Four press columns need a head plate that holds the top cylinder down against 611 kN, 1.9 million times a year, and by which the 450 kg head is lifted. From the cylinder's axis, the columns' 60.45 mm necks (root radius 1 mm) stand at (±180, ±195), clamped on 69.14 mm shoulders with 190 kN each; the 228 mm barrel passes through, its 256 mm collar (root radius 8 mm) bears from below, and its flange takes eight M10 on a 276 mm circle from 22.5 degrees. Guard posts 70 mm square fill the corners of the 600 x 650 mm outline under a folded 1.5 mm cover, a 12 mm switch rod slides at (206, -30), and brackets need two M5 on top at x 123 and 141, y -30, two M4 below at (±35, -305) and four M8 in the back at x ±28, 28.5 and 64.5 mm up; 60 a year.

Sixty a year don't repay a casting pattern, so I flame-cut the crown from S355 plate and mill it to 588 x 642.5 x 80 mm.

Bending sets the thickness. Bore and switch hole leave 352 mm of width. Half the force, 305 kN, on a lever of about 115 mm gives 35 kN m: 35,000,000 / 375,000 = 93 MPa, moderate for a pulsing load.

An 8 mm bevel under the bore clears the collar's root radius. It leaves the collar 4670 mm², so 131 MPa. The column holes are bevelled by only 1 mm, because each shoulder then has just 686 mm² for its 190 kN, or 277 MPa, still below the 315 MPa at which plate this thick yields. A 0.7 mm bevel would leave 745 mm², but its edge would foul the necks' 1 mm root radius by 0.04 mm, and the crown would sit on the radius instead of the shoulder.

The corners are cut out 4 mm clear of the guard posts' sides; the 12.5 mm radius in each cut-out leaves 1.7 mm to the post's rounded edge. The back face reaches the cover, so the rear bracket clamps solidly through it; a 1.5 mm bevel there clears the cover's bend. The switch rod has a 16 mm hole, and four M12 threads take lifting eyes.

CAD program (CadQuery, mm):

```python
"""Crown."""

from math import cos, radians, sin
import cadquery as cq

FRONT = (0, -1, 0)
UP = (0, 0, 1)
DOWN = (0, 0, -1)
SIDES = (-1, 1)


def level(points, z):
    return [(x, y, z) for x, y in points]


def circle_of(d, count, start=0):
    return [(d / 2 * cos(radians(start + k * 360 / count)), d / 2 * sin(radians(start + k * 360 / count))) for k in range(count)]


PITCH = {3: 0.5, 4: 0.7, 5: 0.8, 6: 1, 8: 1.25, 10: 1.5, 12: 1.75, 16: 2, 24: 3}
LEAD_IN = 1.5
LIFT_THREAD, LIFT_DEPTH = 12, 24  # for eye bolts
SKIN = 1.5
COLUMN_X, COLUMN_Y = 180, 195
COLUMNS = [(i * COLUMN_X, j * COLUMN_Y) for j in SIDES for i in SIDES]
GUARD_W = 600
GUARD_D = 650
ROOF_Z = 1505
GUARD_POST = 70
PANE_T = 6
CROWN_T, CROWN_NOTCH, CROWN_NOTCH_R = 80, 2 * (GUARD_POST + 4), 12.5
CROWN_CORNERS = [(i * GUARD_W / 2, j * GUARD_D / 2) for i in SIDES for j in SIDES]
CROWN_TOP = ROOF_Z - SKIN
CROWN_Z = CROWN_TOP - CROWN_T
COLUMN_SEAT_D = 60.5
CROWN_SEAT_BREAK = 1  # clears the root radius of the columns' necks
EYES = [(215, -98), (215, 102), (-228, -122), (-190, 118)]  # they lift the head of 450 kg off the columns
BARREL_SCREW = 10
BARREL_BOLTS = circle_of(276, 8, 22.5)
BARREL_SEAT_D = 228
BARREL_ROOT_R = 8
FLAG_AT = (206, -30)
FLAG_ROD_D = 12
FLAG_HOLE, CROWN_BORE = FLAG_ROD_D + 4, BARREL_SEAT_D + 0.1
SENSOR_POST_X = 135
SENSOR_POST_BOLTS = [(SENSOR_POST_X - 3 + i * 9, FLAG_AT[1]) for i in SIDES]
CATCH_Y, CATCH_BOLT_X = -GUARD_D / 2 + 20, 35
SOCKET_Z = 1438
SOCKET_BOLTS = [(i * 28, SOCKET_Z + z) for i in SIDES for z in (14, 50)]


def core_drill(d, pitch):
    """The stock drill for a tapped hole."""
    return round(d - pitch + 0.01, 1)


def tapped_hole(d, depth):
    """Blind thread, with three pitches of core hole below it."""
    pitch = PITCH[d]
    core = core_drill(d, pitch)
    end = depth + 3 * pitch
    return turned([(0, 0), (d, 0), (d, depth), (core, depth), (core, end), (0, end + 0.3 * core)])


def seat(d, height, lead_in=LEAD_IN):
    """Bore through a slab on z = 0, with a lead-in at both mouths."""
    return turned([(0, 0), (d + 2 * lead_in, 0), (d, lead_in), (d, height - lead_in), (d + 2 * lead_in, height), (0, height)])


def turned(profile):
    """Revolves (diameter, height) points about z."""
    return (
        cq.Workplane("XZ")
        .polyline([(d / 2, z) for d, z in profile])
        .close()
        .revolve(360, (0, 0, 0), (0, 1, 0))
    )


CROWN_THREADS = [
    (LIFT_THREAD, level(EYES, CROWN_T), DOWN, LIFT_DEPTH),
    (5, level(SENSOR_POST_BOLTS, CROWN_T), DOWN, 14),
    (8, [(x, GUARD_D / 2 - SKIN, z - CROWN_Z) for x, z in SOCKET_BOLTS], FRONT, 20),
    (BARREL_SCREW, level(BARREL_BOLTS, 0), UP, 26),
    (4, [(i * CATCH_BOLT_X, CATCH_Y, 0) for i in SIDES], UP, 10),
]
CROWN_SEAT = [(CROWN_BORE + 2 * BARREL_ROOT_R, 0), (CROWN_BORE, BARREL_ROOT_R), (CROWN_BORE, CROWN_T - LEAD_IN), (CROWN_BORE + 2 * LEAD_IN, CROWN_T)]

part = (
    cq.Workplane("XY", origin=(0, PANE_T - GUARD_D / 2, 0))
    .box(GUARD_W - 2 * PANE_T, GUARD_D - PANE_T - SKIN, CROWN_T, centered=(True, False, False))
    .faces(">Z")
    .edges(">Y")
    .chamfer(LEAD_IN)
)

notches = (
    cq.Workplane("XY")
    .pushPoints(CROWN_CORNERS)
    .rect(CROWN_NOTCH, CROWN_NOTCH)
    .extrude(CROWN_T)
    .edges("|Z")
    .fillet(CROWN_NOTCH_R)
)
part = part.cut(notches)

column_seat = seat(COLUMN_SEAT_D, CROWN_T, CROWN_SEAT_BREAK)
for x, y in COLUMNS:
    part = part.cut(column_seat.translate((x, y, 0)))

part = part.cut(turned([(0, 0), *CROWN_SEAT, (0, CROWN_T)]))
part = part.cut(cq.Workplane("XY").pushPoints([FLAG_AT]).circle(FLAG_HOLE / 2).extrude(CROWN_T))

for d, starts, way, depth in CROWN_THREADS:
    thread = tapped_hole(d, depth).val()
    for start in starts:
        part = part.cut(cq.Workplane(obj=thread.moved(cq.Plane(origin=start, normal=way).location)))

result = part
```
